Please design the conducting cage for a small two-pole induction rotor. It carries the induced currents that make the torque, and it also locks the laminations together.

The steel core is 40 mm long and 30 mm in diameter when finished. It has 15 closed round slots of 3.4 mm on a 12.8 mm radius, twisted 15° from one end to the other. Take each end face of the core as zero for that end. The bearing housings leave 6.5 mm of axial room there. The stator bore is 30.7 mm and the shaft 9 mm.

The rotor runs at 2,670 rpm and gives about 12 W, close to a winding that can reach 130 °C. The motor's torque has been worked out for a conductivity of 60% IACS. Output is 20,000 rotors a year.

Twisted, closed slots rule out loose bars, so the cage is die cast through the core. The parts list carries it as A380, but the melt must be rotor aluminium, Al 99.7 at 60% IACS. The alloy conducts far less well and would miss the torque asked for.

The slots fix the bars at 9.1 mm² each. The end rings are mine to size. With 15 bars and two poles, the ring carries 1 / (2 sin 12°) = 2.4 times the current of one bar, so it needs 22 mm² for the same current density. I make it 6.5 mm wide at the core and 5 mm high, or about 30 mm² with its tapers, which keeps the rings cooler than the bars.

The ring runs from 8.3 to 14.8 mm radius. It covers the slot ends completely, stays inside the rotor's outside diameter and leaves 1.5 mm to the bearing housing. Tapered sides and rounded outer edges help it leave the die.

CAD program (CadQuery, mm):

```python
"""Rotor cage."""

import cadquery as cq

STACK_L = 40
ROTOR_D = 30
BARS = 15
BAR_D = 3.4
BAR_CIRCLE_R = 12.8
SKEW = 15
END_RING_H = 5
END_RING_R = 8.3

outer, inner = ROTOR_D / 2 - 0.2, END_RING_R

cage = (
    cq.Workplane("XY")
    .polarArray(BAR_CIRCLE_R, 0, 360, BARS)
    .circle(BAR_D / 2)
    .twistExtrude(STACK_L, SKEW)
)

for face, end, side in ((0, -END_RING_H, "<Z"), (STACK_L, STACK_L + END_RING_H, ">Z")):
    ring = (
        cq.Workplane("XZ")
        .polyline([(inner, face), (outer, face), (outer - 0.3, end), (inner + 0.5, end)])
        .close()
        .revolve(360, (0, 0, 0), (0, 1, 0))
        .faces(side)
        .edges()
        .fillet(0.8)
    )
    cage = cage.union(ring)

result = cage
```
